Parcels and meals, up to 30 kg and at least 25 litres, ride in a box that lifts out of a delivery robot for washing. The datum lies on the floor it stands on, under the centre of the opening above. The box drops through a 310 × 396 mm opening, with 43 mm corners, in a rim plate whose top is 304 mm up. On that plate, from 1 to 7 mm outside the opening, lies a 5 mm sponge seal to be squeezed to 3.6 mm. The lid's own seal comes down on the box, from 4 to 12 mm outside the opening. Service openings in the floor leave areas of up to 124 × 80 mm and 166 × 70 mm under the box unsupported. Two hand grips each need two 3 mm screws, 76 mm apart and 281 mm up, in the side walls. Shocks reach 3 g; make 100 a year.

Food and washing suggest HDPE: tough, and easy to wipe. At 100 a year I vacuum-form it 3 mm thick over a raised tool, with 3 degrees of draft so that it releases. The formed skin has about 3.6 times the area inside the lip's edge, so a 3 mm wall takes a sheet of about 11 mm, blown into a bubble first so that it thins evenly.

The body is 304 × 390 mm at the top, 3 mm clear of the opening all round, and tapers to about 272 × 358 mm at the foot. That holds about 31 litres. Corners of 40 mm and a 20 mm radius at the foot limit the sheet's thinning and are easy to clean.

A 16 mm lip runs round the top. Its underside is 307.6 mm above the floor, which squeezes the lower seal to 3.6 mm, and its upper face is wide enough for the lid's seal. Neither the underside nor the foot touches the tool, and a base that comes out 1.4 mm thicker than the lip would lift the lip off the lower seal. So the first box is measured, and the tool's height corrected to give 307.6 mm.

The floor carries the load, not the lip. At 3 g, 883 N over the flat of the base, 234 × 320 mm, is 0.012 MPa, which gives about 4 MPa of bending across an 80 mm gap; HDPE bears several times that. Four 3.4 mm holes take the grips' screws.

The part in OpenSCAD (millimetres):

```openscad
// Cargo box. The datum, on the floor's top under the opening's centre, lies at x = 92, y = 0, z = 364; z points up.

$fn = 144;

SIDES = [-1, 1];
CLEAR_3 = 3.4;
LINER_WALL = 3;
SHEET = 3;
RIM_PLATE_Z = 665;
FLOOR_Z = 360;
FLOOR_T = 4;
RIM_TOP = RIM_PLATE_Z + SHEET;
BOX_X = [-60, 244];
BOX_HALF = 195;
BOX_CORNER = 40;
BOX_DRAFT = 3;
BOX_LIP = 16;
BOX_Z = FLOOR_Z + FLOOR_T;
BOX_TOP = RIM_TOP + 3.6;
GRIP_Z = 645;
GRIP_SCREW_X = 38;
ARC_STEPS = 24;

function arc(centre, r, from, to) =
    [for (i = [0 : ARC_STEPS])
        let (a = from + (to - from) * i / ARC_STEPS)
        centre + r * [cos(a), sin(a)]];

// Rounded box whose corners follow the [radius, z] points, then rise straight to z = tip
module box_outline(points, tip) {
    last = points[len(points) - 1];
    hull()
        for (x = [BOX_X[0] + BOX_CORNER, BOX_X[1] - BOX_CORNER], side = SIDES)
            translate([x, side * (BOX_HALF - BOX_CORNER), 0])
                rotate_extrude()
                    polygon(concat([[0, points[0][1]]], points, [[last[0], tip], [0, tip]]));
}

// The cargo box stands on the floor and lifts out for cleaning
module box_body(wall) {
    top = BOX_TOP + wall;
    foot = BOX_Z + wall;
    tip = top + LINER_WALL + 2 + wall;
    foot_r = 20 - wall;
    lip_r = 3 + wall;

    // Corner radius of the drafted wall, at the heights of the fillets' centres
    foot_wall = BOX_CORNER - wall - (top - foot - foot_r) * tan(BOX_DRAFT);
    lip_wall = BOX_CORNER - wall - lip_r * tan(BOX_DRAFT);

    foot_arc = arc([foot_wall - foot_r / cos(BOX_DRAFT), foot + foot_r],
                   foot_r, -90, -BOX_DRAFT);
    lip_arc = arc([lip_wall + lip_r / cos(BOX_DRAFT), top - lip_r],
                  lip_r, 180 - BOX_DRAFT, 90);

    // Drafted body with its rounded foot
    box_outline(concat(foot_arc, [lip_arc[0]]), tip);

    // Hollow fillet under the lip
    for (i = [0 : ARC_STEPS - 1])
        box_outline([lip_arc[i], lip_arc[i + 1]], tip);

    // Lip
    box_outline([[BOX_CORNER + BOX_LIP + 8 * wall, top]], tip);
}

module grip_seat(side) {
    y = BOX_HALF - LINER_WALL - (BOX_TOP - GRIP_Z) * tan(BOX_DRAFT);
    translate([(BOX_X[0] + BOX_X[1]) / 2, side * y, GRIP_Z])
        rotate([side * (90 - BOX_DRAFT), 0, 0])
            children();
}

module grip_screws() {
    for (side = SIDES, k = SIDES)
        grip_seat(side)
            translate([k * GRIP_SCREW_X, 0, -LINER_WALL - 1])
                cylinder(d = CLEAR_3, h = LINER_WALL + 2);
}

difference() {
    box_body(0);
    box_body(LINER_WALL);
    grip_screws();
}
```
